Behind a wheelchair's seat, one piece per side has to carry everything at the back. Datum: centre of the seat rail's rear end; rearward and up are positive, in mm. All of it bears on the plane of the rail's outer face, only the belt from outside.

- Seat rail, 25 mm square steel, running forward: welded.
- Backrest tube, 25 mm steel, axis through (20, 7.5), leaning back 10°: welded.
- Fixed hoop: M6 at (150, 68) and (162, 100.5).
- Folding shelf: M6 pivot at (248, 140.5). Its 6 mm stop pin starts at (236, 107.6) and swings 70° forward and up; both ends need a stop.
- Sensor box: 4.2 mm tapping screws at (82, −40.5) and (82, −84.5).
- Lap belt: M8 at (−90, −42.5).

Staff push the chair with 200 N per side, 550 mm above the datum. The belt pulls 400 N and the shelf carries 10 kg over both sides, 120 mm from its pivot. Quantity: 120 a year.

All the interfaces share one plane, so this is a flat plate, laser cut from 3 mm S355, which welds well to the steel rail and tube.

The push handle loads it most. Behind the rail's end the plate alone carries the backrest tube, and there it is 55 mm deep. 200 N at a lever of about 568 mm gives 114 N m / 1,512 mm³ = 75 MPa.

The outline runs as arms from that deep middle: forward along the rail to the belt's anchor, down to the sensor box, and up and back to the hoop and the shelf's pivot.

A curved slot, 6.6 mm wide at 35 mm from the pivot, guides the shelf's stop pin. Its ends are the two stops, so the shelf needs no separate ones. 10 kg at 120 mm from the pivot presses the pin with about 170 N on each side.

CAD program (build123d, mm):

```python
"""Rear bracket.

Drawn flat, with the rear toward +x and up toward +y (y and z in the names below).
The brief's datum, the centre of the seat rail's rear end, lies at (-45, 432.5).
"""

from functools import cache
from math import cos, degrees, radians, sin
from build123d import *

UP = (0, 0, 1)
CLEAR = {3: 3.4, 4: 4.5, 5: 5.5, 6: 6.6, 8: 9.0}  # ISO 273 medium
DRILL_POINT = 0.3  # of the diameter, at 118 degrees


def polar(radius, angle):
    return radius * cos(radians(angle)), radius * sin(radians(angle))


TUBE = 25
FRAME_TOP = 445
FRAME_Z = FRAME_TOP - TUBE / 2
BRACKET_T = 3
HOOP_LEAN = 20
HOOP_BOLTS = (15, 50)
HOOP_SWING = 70
HOOP_FEET = ((100, 486), (186, 526))  # the fixed hoop, and the shelf's
CORNER_BOX_AT = (92, 370)
CORNER_BOX_SCREWS = [(-55, 22), (-55, -22)]
BELT_AT = (-135, 390)


def half_section(points):
    """A closed outline of (radius, z) points, to be revolved about z."""
    with BuildSketch(Plane.XZ) as section:
        with BuildLine():
            Polyline(*points, close=True)
        make_face()
    return section.sketch


def drill(holes):
    """Cuts drilled holes, blind ones with their point; a thread is plain, at its major diameter."""
    for hole in holes:
        r, top = hole.d / 2, (hole.tap or hole.d) / 2
        if hole.through:
            outline = [(0, -0.5), (top, -0.5), (top, hole.depth + 0.5), (0, hole.depth + 0.5)]
        else:
            thread = [(top, hole.tap_depth), (r, hole.tap_depth)] if hole.tap else []
            outline = [(0, -0.5), (top, -0.5), *thread, (r, hole.depth), (0, hole.depth + DRILL_POINT * hole.d)]
        place = Plane(hole.at, z_dir=hole.along).location
        revolve(place * half_section(outline), Axis(hole.at, hole.along), mode=Mode.SUBTRACT)


def plate(outline, thickness, holes=()):
    with BuildPart() as piece:
        extrude(outline, amount=thickness, dir=UP)
        drill(holes)
    return piece.part


def on_hoop(foot, along):
    y, z = polar(along, 90 - HOOP_LEAN)
    return foot[0] + y, foot[1] + z


SHELF_PIVOT = on_hoop(HOOP_FEET[1], HOOP_BOLTS[1])
CORNER_BOX_BOLTS = [(CORNER_BOX_AT[0] + y, CORNER_BOX_AT[1] + z) for y, z in CORNER_BOX_SCREWS]


def rear_bracket_outline():
    lever, slack = HOOP_BOLTS[1] - HOOP_BOLTS[0], degrees((CLEAR[6] - 6) / 2 / (HOOP_BOLTS[1] - HOOP_BOLTS[0]))
    (y, z), (tab, low) = SHELF_PIVOT, CORNER_BOX_BOLTS[1]
    with BuildSketch() as outline:
        Polygon((-160, FRAME_Z - 9), (BELT_AT[0] - 14, BELT_AT[1] - 16), (BELT_AT[0] + 14, BELT_AT[1] - 16), (BELT_AT[0] + 30, FRAME_Z - 46), (tab - 13, FRAME_Z - 46),
                (tab - 13, low - 12), (tab + 13, low - 12), (tab + 13, 440), (118, 486), (y - 4, z - 45), (y + 14, z + 13),
                (y - 44, z + 13), (106, 545), (84, 506), (-6, 486), (-45, FRAME_Z + 9), (-160, FRAME_Z + 9), align=None)
        fillet(outline.vertices(), 6)
        with Locations(*[on_hoop(HOOP_FEET[0], s) for s in HOOP_BOLTS], SHELF_PIVOT):
            Circle(CLEAR[6] / 2, mode=Mode.SUBTRACT)
        with Locations(*CORNER_BOX_BOLTS):
            Circle(CLEAR[4] / 2, mode=Mode.SUBTRACT)
        with Locations(BELT_AT):
            Circle(CLEAR[8] / 2, mode=Mode.SUBTRACT)
        SlotArc(CenterArc(SHELF_PIVOT, lever, 270 - HOOP_LEAN - HOOP_SWING + slack, HOOP_SWING - 2 * slack, mode=Mode.PRIVATE), CLEAR[6], mode=Mode.SUBTRACT)
    return outline.sketch


@cache
def make_rear_bracket():
    return plate(rear_bracket_outline(), BRACKET_T)


result = make_rear_bracket()
```
